We need 200 a year of the belly piece of a 4.35 kg crawler truck: it ties two frame rails together, 70 mm apart inside, carries the gearbox, and slides over rock with up to the truck's full 43 N on it. Measured back from the front link pivots and up from their height, each rail has M3 clearance holes at 0, 21.4, 55.4 and 76.9 mm; at the first and last, a link's 9 mm wide ball with a 10 mm eye sits against the rail's inside and pushes with up to 62 N. The gearbox stands 4 mm above the pivots on four M3 threads, 45.4 ± 9 mm back and 8 mm either side of the centreline, while a 6 mm driveshaft on that centreline, hinged 19.4 mm back and 23 mm up, swings down forwards to 37 degrees; the part may reach 18 mm below the pivots. The rails, and the metal trays outside them, end 8 mm below the pivots.

This piece rubs on stone and must also hold threads, so I mill it from acetal: it slides, doesn't dent like soft metal, and takes M3 threads 13 mm deep. At 200 a year a mould isn't worth it.

The block is 14 mm thick and reaches 10 mm below the pivots, which leaves 8.5 mm of plastic under the side threads. The rails and trays end 2 mm above its underside: a 12 mm block would be flush with them, and couldn't wear without bringing them down on the rock. Its middle fills the 70 mm between the rails. At both ends it narrows to 52 mm, so each link ball has its 9 mm, and the pivot screw is held on both sides of the ball, by rail and skid.

At full droop the driveshaft would cut about 4 mm into the front edge, so a 12 mm wide slot opens there. The gearbox screws come from below. Sunk only flush, their heads too would meet the rock as soon as the plastic wears, so a 7 mm counterbore 2 mm deep lies below each countersink: that gives 2 mm to wear before any metal touches, and the screws need be no longer than in a 12 mm block. The outline is milled from the underside, the top is faced, and the flank holes are drilled in a jig.

The part in CadQuery (millimetres):

```python
"""Skid. x runs back from the front axle and z up from the ground; the front link pivots lie at x = 101.6, z = 68."""

from math import sqrt
import cadquery as cq

TYRE_D = 120
AXLE_Z = TYRE_D / 2
MIDDLE_X = 315
RAIL_Y = 35
SIDES = (-1, 1)
PITCH = {2: 0.4, 2.5: 0.45, 3: 0.5, 4: 0.7}  # ISO metric coarse
CLEAR = {2: 2.2, 2.5: 2.7, 3: 3.2, 4: 4.2}  # close clearance holes
SINK_D = 6.8  # countersink for ISO 10642 M3
BRACKET_Y = 43
FRONT_BOLT = (18.5, -8)
REAR_BOLT = (17, -9)
BALL_W = 9
LOWER_SHORT, LOWER_LONG = 85, 121  # between the balls
LOWER_Z = 68
BOX_X = 147
SKID_Z, SKID_T, SKID_FRONT, SKID_REAR, SKID_SCREW_PITCH = 60, 12, 92, 186, 34  # from the rails' underside up
SKID_WEAR, SKID_HEAD_D = 2, 7  # plastic below the rails' underside, and the counterbores through it for the gearbox screws' heads
SKID_GAP_X, SKID_GAP_Y = 108, 6  # the front driveshaft dips into it


def mirrored(half):
    """An outline that is symmetric about the x axis, from its upper half."""
    return half + [(x, -y) for x, y in half[::-1]]


def reach(length, *across):
    return sqrt(length ** 2 - sum(a * a for a in across))


LOWER_Y = BRACKET_Y - BALL_W / 2
PIVOT_Y = RAIL_Y - BALL_W / 2


def lower_pivot_x(x, way, lower, bolt):
    return x + way * (bolt[0] + reach(lower, LOWER_Y - PIVOT_Y, LOWER_Z - AXLE_Z - bolt[1]))


PIVOTS_X = [
    lower_pivot_x(0, 1, LOWER_SHORT, FRONT_BOLT),
    lower_pivot_x(MIDDLE_X, -1, LOWER_LONG, REAR_BOLT),
]
TRAY_X = sum(PIVOTS_X) / 2
SKID_SCREWS_X = [TRAY_X + s * SKID_SCREW_PITCH / 2 for s in SIDES]
BOX_SCREW = (9, 8)  # the gearbox's screws: along x from BOX_X, and across from the centreline
SKID_NOTCH_Y = RAIL_Y - BALL_W

front, rear = PIVOTS_X[0] + 9, PIVOTS_X[1] - 9
plan = mirrored([
    (SKID_GAP_X, SKID_GAP_Y),
    (SKID_FRONT + 3, SKID_GAP_Y),
    (SKID_FRONT + 3, SKID_NOTCH_Y),
    (front, SKID_NOTCH_Y),
    (front, RAIL_Y),
    (rear, RAIL_Y),
    (rear, SKID_NOTCH_Y),
    (SKID_REAR - 3, SKID_NOTCH_Y),
])

# the upright edges in the plan's inside corners
inside = cq.selectors.BoxSelector(
    (SKID_GAP_X - 1, -SKID_NOTCH_Y - 1, SKID_Z),
    (rear + 1, SKID_NOTCH_Y + 1, SKID_Z + SKID_T - 1),
)
skid = (
    cq.Workplane("XY", origin=(0, 0, SKID_Z - SKID_WEAR))
    .polyline(plan)
    .close()
    .extrude(SKID_T + SKID_WEAR)
    .edges(cq.selectors.StringSyntaxSelector("|Z") - inside)
    .fillet(1)
    .edges(inside)
    .fillet(3.5)
)

# M3 threads in the sides, drilled three pitches deeper at their core size
for xs, y in ((SKID_SCREWS_X, RAIL_Y), (PIVOTS_X, SKID_NOTCH_Y)):
    for s in SIDES:
        for d, depth in ((3, 13), (3 - PITCH[3], 13 + 3 * PITCH[3])):
            skid = skid.cut(
                cq.Workplane("XZ", origin=(0, s * y, LOWER_Z))
                .pushPoints([(x, 0) for x in xs])
                .circle(d / 2)
                .extrude(s * depth)
            )

# the gearbox's screws, from below
skid = (
    skid.copyWorkplane(cq.Workplane("YX", origin=(BOX_X, 0, SKID_Z - SKID_WEAR)))
    .rarray(2 * BOX_SCREW[1], 2 * BOX_SCREW[0], 2, 2)
    .hole(SKID_HEAD_D, SKID_WEAR)
    .copyWorkplane(cq.Workplane("YX", origin=(BOX_X, 0, SKID_Z)))
    .rarray(2 * BOX_SCREW[1], 2 * BOX_SCREW[0], 2, 2)
    .cskHole(CLEAR[3], SINK_D, 90)
)

result = skid
```
